This robot link joins shoulder and elbow. Datum: the J2 axis, y along it, x toward the parallel J3 axis at 780 mm. The link lies at -y.

Threads lie in clusters at 0, 120 and 240° from x. J2's output, 160 mm across, ends at y = -130; each cluster has three M10 at radius 69, 15° apart, and three at 52, 20° apart. J3's, 110 across, ends at y = -122, with three M8 at 43, 22° apart. 8 mm pins sit at 180°, radius 60 and 45.

Peak torque is 2,800 N m about J2 and 1,500 sideways. Stop pins circle J2 at radius 130, reaching y = -100, and J3 at radius 100, reaching y = -105; each needs a striker 40 wide, between the axes.

A 22 mm harness runs protected from J2 to J3. Its bracket needs two M5 threads at x = 14, z = ±7, y = -152. Its earth wire ends in a ring lug on the link, which needs one more M5 at x = 122, z = -20, y = -139. 500 a year.

The harness wants a hollow link and the torque wants a closed section, so I make an oval tube in ductile iron, sand cast. One core forms the inside. It is held through two scoops in the outer face, which then let the harness in and out.

The wall is 7 mm. At the weakest closed section, 122 by 102 mm, J2's full peak gives 2,800 N m / 60 cm³ = 47 MPa. The scoops open the tube, so there the side walls thicken inward to about 20 mm at the lower end and 17 at the upper. I estimate 113 MPa in their rims under the sideways torque, still to be tested.

The hubs are 212 and 162 mm across, to surround the screw clusters. At J2, 18 M10 at 40 kN and 0.15 friction hold 6.5 kN m. The strikers are cast on, with flared roots and a thicker wall behind. Both ends are machined in one set-up, which keeps the axes parallel.

The model, in build123d:

```python
"""Lower arm."""

import functools
import math
from bisect import bisect
from collections import namedtuple
from itertools import accumulate
from build123d import *

LOWER_ARM = 780
MIDDLE = (0, 0)
J3_ON_ARM = (LOWER_ARM, 0)
STOCK, DRAFT, LEAD_IN = 3, 2, 0.5  # machining stock, degrees and chamfer
PLAY = 0.04
PITCH = {3: 0.5, 4: 0.7, 5: 0.8, 6: 1, 8: 1.25, 10: 1.5, 12: 1.75, 16: 2}
CLEAR = {3: 3.4, 4: 4.5, 5: 5.5, 6: 6.6, 8: 9, 10: 11, 16: 18}
Faced = namedtuple("Faced", "low high top floor")
Bored = namedtuple("Bored", "d spots top floor cored fit", defaults=(0, False))  # a fit has a lead-in and is circle milled to H7, to a gauge
BackFaced = namedtuple("BackFaced", "d level past")  # a face about the middle that looks away from its side; it ends at d, and is reached through a bore or round a rim of diameter past
Drilled = namedtuple("Drilled", "d spots top floor")
Reamed = namedtuple("Reamed", "d spots top floor")
Tapped = namedtuple("Tapped", "m spots top floor pitch", defaults=(None,))
BACK_FACE_T = 6
Diamond = namedtuple("Diamond", "d length shank_d shank play land")
HUB_PIN = Diamond(8, 18, 8, 9, PLAY, 1.6)


def polar(r, angle, about=MIDDLE):
    return about[0] + r * math.cos(math.radians(angle)), about[1] + r * math.sin(math.radians(angle))


def circle_of(count, pcd, first=0, about=MIDDLE):
    return [polar(pcd / 2, first + 360 * k / count, about) for k in range(count)]


def moved(spots, by):
    return [(u + by[0], v + by[1]) for u, v in spots]


def grid(us, vs):
    return [(u, v) for u in us for v in vs]


def zero_holes(*holes):
    """Holes (side, spot, level) for a two-pin gauge, which enters both links of a joint only at its zero"""
    return {side: [Reamed(4, [spot], level, level - float(side[0] + "7"))] for side, spot, level in holes}


Reducer = namedtuple("Reducer", "case flange case_m case_spots out_d out_z out_m out_spots")
CLUSTERS = (0, 120, 240)
J2_UNIT = Reducer([(182, -22, 0), (222, 0, 25), (184, 25, 48)], 1, 10, circle_of(12, 204, 15), 160, 55, 10,
                  [polar(r, a + k * step) for a in CLUSTERS for r, step in ((69, 15), (52, 20)) for k in (-1, 0, 1)])
J3_UNIT = Reducer([(126, -20, 0), (160, 0, 18), (130, 18, 36)], 1, 6, circle_of(12, 145, 15), 110, 42, 8,
                  [polar(43, a + k * 22) for a in CLUSTERS for k in (-1, 0, 1)])
J2_FACE = -75
J2_SCREW_SEAT = -146
J3_FACE = -80
J3_SCREW_SEAT = -134
PILOT = 4  # how deep an output stands in the next link
J2_OUT = J2_FACE - J2_UNIT.out_z
J3_OUT = J3_FACE - J3_UNIT.out_z
TIE_PITCH = 14
SMALL_TIE_SEAT = 36
STRIKER_HALF = 20
J2_STOP_R = 130
J3_STOP_R = 100


def tie_spots(at, angle):
    return [polar(TIE_PITCH / 2, angle + a, at) for a in (90, -90)]


ARM_HUBS, ARM_WALL = (106, 81), 7
ARM_ROWS = [(-106, -206, -128, -106, 106, 4, 0), (45, -216, -128, -99, 99, 3.6, 0), (105, -224, -127, -82, 82, 3, 0), (175, -224, -119, -71, 71, 2.7, 0),
            (300, -220, -114, -66, 66, 2.6, 0), (520, -212, -110, -61, 61, 2.6, 0), (640, -210, -112, -61, 61, 2.7, 0), (710, -206, -119, -67, 67, 3.2, 0),
            (755, -200, -120, -78, 78, 3.8, 0), (LOWER_ARM + 81, -196, -120, -81, 81, 4, 0)]
ARM_SIDES = (0, 12, 13, 8, 0, 0, 8, 10, 5, 0)  # how much thicker the two side walls are at each row: they carry the arm where the scoops open its tube
ARM_CORE_ROWS = [(x, y0, y1, z0 + more, z1 - more, n, mid) for (x, y0, y1, z0, z1, n, mid), more in zip(ARM_ROWS, ARM_SIDES)]
LOWER_SCOOP = [(-150, -166), (30, -166), (118, -186), (172, -232)]  # rim level, then an arc through three points (x, y)
UPPER_SCOOP = [(LOWER_ARM + 120, -160), (750, -160), (682, -178), (640, -218)]
J2_FLOOR, J3_FLOOR = -154, -140
ARM_PADS = [(212, -226), (510, -215)]  # x and level of the two spare pads for dress pack clamps
ARM_TIE, ARM_TIE_Y = (14, 0), J2_FLOOR + 2
ARM_EARTH_AT, ARM_LINING = (122, -20), -139  # the lining thickens the wall behind each striker
STRIKERS = [((J2_STOP_R - 14, J2_STOP_R + 16), J2_FACE - 4, (85, 175)), ((LOWER_ARM - J3_STOP_R - 12, LOWER_ARM - J3_STOP_R + 15), J3_FACE - 4, (645, 715))]  # its x, its tip, the lining's x
J2_DOWEL, J3_DOWEL = [polar(60, 180)], [polar(45, 180)]
ARM_CUTS = {
    "+Y": [Bored(204, [MIDDLE], J2_OUT + PILOT + 6, J2_OUT + PILOT), Bored(J2_UNIT.out_d, [MIDDLE], J2_OUT + PILOT, J2_OUT, 0, True),
           Bored(150, [J3_ON_ARM], J3_OUT + PILOT + 6, J3_OUT + PILOT), Bored(J3_UNIT.out_d, [J3_ON_ARM], J3_OUT + PILOT, J3_OUT, 0, True),
           Drilled(CLEAR[10], J2_UNIT.out_spots, J2_OUT, J2_SCREW_SEAT), Drilled(CLEAR[8], moved(J3_UNIT.out_spots, J3_ON_ARM), J3_OUT, J3_SCREW_SEAT),
           Reamed(HUB_PIN.d, J2_DOWEL, J2_OUT, J2_OUT - 10), Reamed(HUB_PIN.d, moved(J3_DOWEL, J3_ON_ARM), J3_OUT, J3_OUT - 10)],
    "-Y": [Bored(64, circle_of(3, 118), J2_FLOOR - 2, J2_SCREW_SEAT), Bored(50, circle_of(3, 82, 0, J3_ON_ARM), J3_FLOOR - 2, J3_SCREW_SEAT),
           Bored(76, [ARM_TIE], ARM_TIE_Y - STOCK, ARM_TIE_Y), Tapped(5, tie_spots(ARM_TIE, 0), ARM_TIE_Y, ARM_TIE_Y + 10),
           Bored(SMALL_TIE_SEAT, [ARM_EARTH_AT], ARM_LINING - STOCK, ARM_LINING), Tapped(5, [ARM_EARTH_AT], ARM_LINING, ARM_LINING + 9),
           *[cut for x, y in ARM_PADS for cut in (Drilled(5, grid([x], (-20, 20)), y, -108), Tapped(6, grid([x], (-20, 20)), y, y + 20))]],
}
ARM_ZERO = zero_holes(("-Z", (0, -136), -100.5), ("+Z", (LOWER_ARM, -126), 74.5))


def section(x, y0, y1, z0, z1, n, mid, slope, side):
    """The outline across X at x: y0 to y1 wide at height mid, z0 to z1 high. n: 2 an ellipse, 3 full, 6 nearly square; (above, below) if they differ. Both halves lean in from mid by slope, the draft."""
    y, half, edges = (y0 + y1) / 2, (y1 - y0) / 2, []
    for high, power in zip((z1 - mid, z0 - mid), n if isinstance(n, tuple) else (n, n)):
        if abs(high) < 1e-6:
            edges.append(Edge.make_line((x, y1, mid), (x, y0, mid)))
            continue
        lean = min(slope * abs(high), 0.6 * half)
        turns = [k * math.pi / 400 for k in range(401)]
        rise = [abs(math.sin(t)) ** (2 / power) if 0 < k < 400 else 0 for k, t in enumerate(turns)]
        fine = [Vector(x, y + (half - lean * r) * math.copysign(abs(math.cos(t)) ** (2 / power), math.cos(t)), mid + high * r) for t, r in zip(turns, rise)]
        run = [0, *accumulate((b - a).length for a, b in zip(fine, fine[1:]))]
        spots = [(bisect(run, s := run[-1] * k / 12) - 1, s) for k in range(1, 12)]
        points = [fine[0], *(fine[i] + (fine[i + 1] - fine[i]) * ((s - run[i]) / (run[i + 1] - run[i])) for i, s in spots), fine[-1]]
        ways = [Vector(0, -lean, way * high).normalized() * (run[-1] / 12) for way in (1, -1)]
        edges.append(Edge.make_spline(points, ways, parameters=list(range(13)), scale=False))
    return Wire([edges[side < 0], Edge.make_line((x, y0, mid), (x, y1, mid))] if side else edges)


def rounded(s, depth, how):
    """Rows that close the end s over depth: a "dome", a barrel about "y" or "z" (which narrows at its tip, for draft), or "flat" with an edge of that radius."""
    x, y0, y1, z0, z1, n, mid = s
    y, out = (y0 + y1) / 2, []
    for f in (0.12, 0.2, 0.3, 0.4, 0.5, 0.6, 0.7, 0.8, 0.87, 0.93, 0.97, 0.99, 1):
        fy, fz = {"dome": (f, f), "y": (1, f), "z": (f, 1 - (1 - f) ** 4 * 1.3), "flat": (1, 1)}[how]
        edge = abs(depth) * (1 - f) * (how == "flat")
        out.append((x + depth * (1 - math.sqrt(1 - f * f)), y + (y0 - y) * fy + edge, y + (y1 - y) * fy - edge, mid + (z0 - mid) * fz + edge, mid + (z1 - mid) * fz - edge, n, mid))
    return out


def even(rows):
    """Rows at even steps, on curves that pass through the given ones and never overshoot them: a loft through uneven sections bulges."""
    flat = [(*r[:5], *(r[5] if isinstance(r[5], tuple) else (r[5], r[5])), r[6]) for r in rows]
    steps = [math.hypot(b[0] - a[0], max(abs(v - u) for u, v in zip(a[1:5], b[1:5]))) for a, b in zip(flat, flat[1:])]
    rates = [[(v - u) / h for u, v in zip(a, b)] for a, b, h in zip(flat, flat[1:], steps)]
    slopes = [rates[0], *([2 * p * q / (p + q) if p * q > 0 else 0 for p, q in zip(a, b)] for a, b in zip(rates, rates[1:])), rates[-1]]
    out, count = [], min(max(round(sum(steps) / 15), 20), 40)
    for i in range(count):
        s, k = i * sum(steps) / (count - 1), 0
        while k < len(steps) - 1 and s > steps[k]:
            s, k = s - steps[k], k + 1
        t, h = s / steps[k], steps[k]
        r = [(1 + 2 * t) * (1 - t) ** 2 * a + t * (1 - t) ** 2 * h * p + t * t * (3 - 2 * t) * b + t * t * (t - 1) * h * q for a, b, p, q in zip(flat[k], flat[k + 1], slopes[k], slopes[k + 1])]
        out.append((*r[:5], (r[5], r[6]), r[7]))
    return out


def laid(rows, wall, start, end, past):
    rows = [(*r[:5], r[5] if len(r) > 5 else 2.5, r[6] if len(r) > 6 else (r[3] + r[4]) / 2) for r in rows]
    if wall:
        slope = lambda k, i: (rows[min(k + 1, len(rows) - 1)][i] - rows[max(k - 1, 0)][i]) / (rows[min(k + 1, len(rows) - 1)][0] - rows[max(k - 1, 0)][0])
        rows = [(r[0], *(r[i] + wall * math.hypot(1, slope(k, i)) * (1 if i % 2 else -1) for i in range(1, 5)), *r[5:]) for k, r in enumerate(rows)]
    for way, how in ((1, start), (-1, end)):
        first, rest = (rows[0], rows[1:]) if way > 0 else (rows[-1], rows[-2::-1])
        first = (first[0] + way * (wall if how else -past * bool(wall)), *first[1:])
        rows = ((rounded(first, way * max(how[0] - wall, 1), how[1]) if how else [first]) + rest)[::way]
    return even(rows)


def body(rows, wall=0.0, start=None, end=None, side=0, past=1.0, draft=1.5, at=Plane.XY):
    """A smooth solid along X through rows (x, y0, y1, z0, z1, n, mid); n and mid may be left off; mid = z0 (a flat bottom) is for solid bodies with square or dome ends only.
    start, end: (depth, "dome", "y", "z" or "flat") closes that end inside the first or last x, round or with an edge radius, and the next row lies further in than depth; None cuts it square and leaves it open.
    With wall: the room inside, which runs past an open end. side: 1 or -1 gives only what lies above or below mid; a room then reaches 1 past it, so that a half shell is the one less the other. at: where X, Y and Z lie."""
    rows = [(*r[:6], r[6] - side * bool(wall)) for r in laid(rows, wall, start, end, past)]
    near = [(rows[max(k - 1, 0)], rows[min(k + 1, len(rows) - 1)]) for k in range(len(rows))]
    steep = [min(math.hypot(1, max(abs(b[1] - a[1]), abs(b[2] - a[2])) / (b[0] - a[0])), 4) for a, b in near]
    return Solid.make_loft([at * section(*r, math.tan(math.radians(draft)) * s, side) for r, s in zip(rows, steep)])


def way(side):
    return Vector(*[float(side[0] + "1") * (side[1] == axis) for axis in "XYZ"])


def point(side, spot, level):
    across = list(spot)
    across.insert("XYZ".index(side[1]), level)
    return Vector(*across)


def seat(side, spot, level):
    """The place on a side, with its z pointing out of that side."""
    return Plane(point(side, spot, level), x_dir=(0, 1, 0) if side[1] == "X" else (1, 0, 0), z_dir=way(side)).location


def rod(d, side, spot, start, end, end_d=None):
    """A cylinder or cone between two levels."""
    a, b = point(side, spot, start), point(side, spot, end)
    plane = Plane(a, z_dir=b - a)
    return Solid.make_cylinder(d / 2, (b - a).length, plane) if end_d is None else Solid.make_cone(d / 2, end_d / 2, (b - a).length, plane)


def block(xs, ys, zs):
    return Solid.make_box(*(abs(b - a) for a, b in (xs, ys, zs)), Plane((min(xs), min(ys), min(zs))))


def outline(corners):
    """A face in XY from corners (x, y) or (x, y, radius)."""
    face = Face(Wire.make_polygon([c[:2] for c in corners]))
    for x, y, r in [c for c in corners if len(c) == 3]:
        face = face.fillet_2d(r, [face.vertices().sort_by_distance((x, y, 0))[0]])
    return face


def spun(corners):
    """Corners (r, z) or (r, z, radius) revolved about Z."""
    return Solid.revolve(Plane.XZ * outline(corners), 360, Axis.Z)


def hull(circles, grow=0):
    """The wire drawn taut round circles (x, y, r), which are listed anticlockwise."""
    pairs = list(zip(circles, circles[1:] + circles[:1]))
    normals = [math.degrees(math.atan2(b[1] - a[1], b[0] - a[0]) - math.acos((a[2] - b[2]) / math.dist(a[:2], b[:2]))) for a, b in pairs]
    edges = []
    for (a, b), before, after in zip(pairs, normals[-1:] + normals, normals):
        sweep = (after - before) % 360
        edges.append(Edge.make_three_point_arc(*(polar(a[2] + grow, before + sweep * k / 2, a) for k in range(3))))
        edges.append(Edge.make_line(polar(a[2] + grow, after, a), polar(b[2] + grow, after, b)))
    return Wire(edges)


def corner_circles(xs, ys, r):
    return [(xs[0] + r, ys[0] + r, r), (xs[1] - r, ys[0] + r, r), (xs[1] - r, ys[1] - r, r), (xs[0] + r, ys[1] - r, r)]


def slab(circles, levels, plane=Plane.XY):
    """A ruled loft of a hull through levels (height, how much it has grown there)."""
    return Solid.make_loft([plane.offset(z) * hull(circles, grow) for z, grow in levels], ruled=True)


def pitch_of(cut):
    return cut.pitch or PITCH[cut.m]


def drill_of(cut):
    """Diameter and full depth of the hole that is drilled for a tap or a reamer."""
    depth = abs(cut.top - cut.floor)
    return (cut.m - pitch_of(cut), depth + 2 * pitch_of(cut)) if isinstance(cut, Tapped) else (cut.d - 0.15, depth + 1)


def cutter(cut):
    """What one hole takes away, with its mouth at z = 0."""
    r, depth = cut[0] / 2, abs(cut.top - cut.floor)
    mouth = [(r + LEAD_IN, 0), (r, -LEAD_IN)] if isinstance(cut, Bored) and cut.fit else [(r, 0)]
    end = [(0, -depth)]
    if isinstance(cut, (Tapped, Reamed)):
        d, deep = drill_of(cut)
        depth = deep if isinstance(cut, Reamed) else depth
        end = [*dict.fromkeys([(d / 2, -depth), (d / 2, -deep)]), (0, -deep - d / 2 * math.tan(math.radians(20)))]
    return spun([(0, 0), *mouth, (r, -depth), *end])


def machine(cuts):
    """Cuts the listed features from the part that is being built."""
    for side, features in cuts.items():
        for cut in features:
            if isinstance(cut, Faced):
                add(block(*zip(point(side, cut.low, cut.floor), point(side, cut.high, cut.top))), mode=Mode.SUBTRACT)
            elif isinstance(cut, BackFaced):
                disc, rim = (rod(d, side, MIDDLE, cut.level, cut.level - float(side[0] + "1") * BACK_FACE_T) for d in (cut.d, cut.past + 2 * STOCK))
                add(disc if cut.d > cut.past else rim.cut(disc), mode=Mode.SUBTRACT)
            else:
                with Locations(*[seat(side, spot, cut.top) for spot in cut.spots]):
                    add(cutter(cut), mode=Mode.SUBTRACT)


def arm_loft(wall=0):
    return body(ARM_CORE_ROWS if wall else ARM_ROWS, wall, start=(ARM_HUBS[0], "y"), end=(ARM_HUBS[1], "y"))


def scoop(line, half):
    """What is open at one end of the lower arm, with draft to both sides of the parting."""
    wires = []
    for z in (-half, 0, half):
        lean, inward = abs(z) * math.tan(math.radians(DRAFT)), math.copysign(1, line[3][0] - line[0][0])
        a, b, c, d = [Vector(x + k * inward * lean, y + 3 - lean, z) for (x, y), k in zip(line, (1, 0, -0.5, -1))]
        e, f = Vector(d.X, -262 + lean, z), Vector(a.X, -262 + lean, z)
        wires.append(Wire([Edge.make_line(a, b), Edge.make_three_point_arc(b, c, d), Edge.make_line(d, e), Edge.make_line(e, f), Edge.make_line(f, a)]))
    return Solid.make_loft(wires, ruled=True)


def arm_scoops():
    return [scoop(LOWER_SCOOP, ARM_HUBS[0] + 10), scoop(UPPER_SCOOP, ARM_HUBS[1] + 10)]


def arm_hub_plates():
    return [rod(2 * ARM_HUBS[0] - 14, "+Y", MIDDLE, J2_OUT + PILOT + STOCK, J2_FLOOR, 2 * ARM_HUBS[0] - 8),
            rod(2 * ARM_HUBS[1] - 16, "+Y", J3_ON_ARM, J3_OUT + PILOT + STOCK, J3_FLOOR, 2 * ARM_HUBS[1] - 9)]


def striker(xs, tip):
    """A lug on the lower arm's inner face, whose flanks flare into the wall."""
    rows = [(tip, STRIKER_HALF, 0), (tip - 26, STRIKER_HALF, 0), (ARM_LINING + 6, STRIKER_HALF + 14, 6)]
    return Solid.make_loft([Wire.make_polygon([(x + s * (flare - 0.03 * abs(z)), y, s * z) for x, s in zip(xs, (-1, 1)) for z in (-half, 0, half)]) for y, half, flare in rows], ruled=True)


@functools.cache
def arm_skin():
    with BuildPart() as p:
        add(arm_loft())
        add(arm_hub_plates())
        for x, y in ARM_PADS:
            add(slab([(x, -20, 14), (x, 20, 14)], [(-y - 10, 3), (-y + 1, 0)], Plane.XZ) & rod(500, "+X", (y + 250, 0), x - 20, x + 20))
        add([striker(xs, tip) for xs, tip, _ in STRIKERS])
    return p.part


@functools.cache
def arm_room():
    with BuildPart() as p:
        add(arm_loft(ARM_WALL))
        add(arm_hub_plates(), mode=Mode.SUBTRACT)
        add([slab(corner_circles(xs, (-75, 75), 14), [(105, 3), (1.5 - ARM_LINING, 0)], Plane.XZ) for *_, xs in STRIKERS], mode=Mode.SUBTRACT)
        add(arm_scoops())
    return p.part


with BuildPart() as p:
    add(arm_skin())
    add(arm_room(), mode=Mode.SUBTRACT)
    machine(ARM_CUTS)
    machine(ARM_ZERO)

result = p.part
```
